When a switchgear truck rolls rearward into its panel, a pair of jaws must grip a fixed earth bar, 10 mm thick and 28 mm high, standing on the floor along the centre line; this is the left jaw. Sideways from the centre line and forward from the front face of the truck's rear plate, the plate offers M8 threads 34 and 56 mm to the left, 43 mm above the floor, and a 6 mm bolt crosses both jaws 74 mm forward and 38 mm up, with an 8.5 mm spacer between them and a spring that presses them on the bar with 330 N. The bar arrives from the plate's side, passing below the plate; the pair must carry 16 kA for 1 s, indoors, and 1,500 left jaws are made a year.

Half the fault current, 8 kA, passes through this jaw, so it is copper, cut from 3.04 mm sheet, bent and tinned. It is 44 mm high. Beside an M8 hole 35 x 3.04 = 106 mm² remain: 75 A/mm², which warms the copper by about 30 K in a second.

The foot lies on the plate under two screws. From there the leg starts 14 mm off the centre line and closes to 4.25 mm over 36 mm of length, which leads the bar in at about 15 degrees. Then comes a straight land 28 mm long, and a flared end.

With 8.5 mm between the lands, a 10 mm bar spreads each jaw by 0.75 mm. The steel spring gives the pressure, so contact doesn't depend on soft copper keeping its spring. Both jaws carry current the same way and attract each other, but the bar between their legs comes from the plate's side and carries twice a jaw's current the opposite way, so a fault pushes the jaws off the bar. At the first peak, 2.5 x 16 = 40 kA, about 3 N per mm of leg remain outward; half of that over the 74 mm to the bolt, 3 x 74 / 2 = 110 N, comes on the land. Where the current narrows to a contact spot it pushes with up to 130 N more. Of the spring's 330 N about 90 N are left, so the spring alone keeps the jaws on the bar; a short-circuit test has still to show that the spots don't weld. The jaw starts 10 mm above the floor and overlaps the bar by 18 mm in height.

The model, in CadQuery:

```python
"""Left earth jaw."""

from math import atan2, cos, degrees, radians, sin
import cadquery as cq


def polar(radius, angle, centre=(0, 0)):
    return centre[0] + radius * cos(radians(angle)), centre[1] + radius * sin(radians(angle))


def heading(start, end):
    return degrees(atan2(end[1] - start[1], end[0] - start[0]))


def grid(us, vs):
    return [(u, v) for u in us for v in vs]


T_CASE = 3.04
CLEAR = {3: 3.4, 4: 4.5, 5: 5.5, 6: 6.6, 8: 9, 10: 11, 12: 13}
CHASSIS_Y = (78, 530)
JAW_FOOT = CHASSIS_Y[1] - T_CASE
JAW_Z = (10, 54)
JAW_GAP = 8.5
JAW_LAND = (-88, -60)
JAW_BOLT = (JAW_FOOT + sum(JAW_LAND) / 2, 38)
EARTH_SCREWS = grid((-56, -34, 34, 56), [43])
THROUGH = 1000


def skins(path, thickness, radius):
    """The corners (u, v, radius) of both faces of a folded sheet that lies to the left of path."""
    ways = [heading(a, b) for a, b in zip(path, path[1:])]
    near, far = [], []
    for point, before, after in zip(path, ways[:1] + ways, ways + ways[-1:]):
        turn = (after - before + 180) % 360 - 180
        radii = (0, 0) if not turn else (radius + thickness, radius) if turn > 0 else (radius, radius + thickness)
        near.append((*point, radii[0]))
        far.append((*polar(thickness / cos(radians(turn / 2)), before + turn / 2 + 90, point), radii[1]))
    return near, far


def folded(path, thickness, start, end):
    """A folded sheet between two heights; the inside radius is one thickness."""
    near, far = skins(path, thickness, thickness)
    corners = near + far[::-1]
    sheet = (
        cq.Workplane("XY", origin=(0, 0, start))
        .polyline([corner[:2] for corner in corners])
        .close()
        .extrude(end - start)
    )
    for u, v, radius in corners:
        if radius:
            corner = cq.selectors.NearestToPointSelector((u, v, (start + end) / 2))
            sheet = sheet.edges("|Z").edges(corner).fillet(radius)
    return sheet


def make_right_earth_jaw():
    """A steel spring presses the two jaws on the panel's earth bar, against the push of a fault current; y = 0 is the rear cross plate's face."""
    (front, rear), land, root = JAW_LAND, JAW_GAP / 2, 14
    path = [(EARTH_SCREWS[-1][0] + 12, 0), (root, 0), (root, -24), (land, rear), (land, front), (land + 5, front - 16)]
    screws = cq.Workplane("XZ").pushPoints(EARTH_SCREWS).circle(CLEAR[8] / 2).extrude(THROUGH, both=True)
    bolt = (
        cq.Workplane("YZ")
        .center(JAW_BOLT[0] - JAW_FOOT, JAW_BOLT[1])
        .circle(CLEAR[6] / 2)
        .extrude(THROUGH, both=True)
    )
    return folded(path, T_CASE, *JAW_Z).cut(screws).cut(bolt)


right = make_right_earth_jaw()
result = right.mirror("YZ")
```
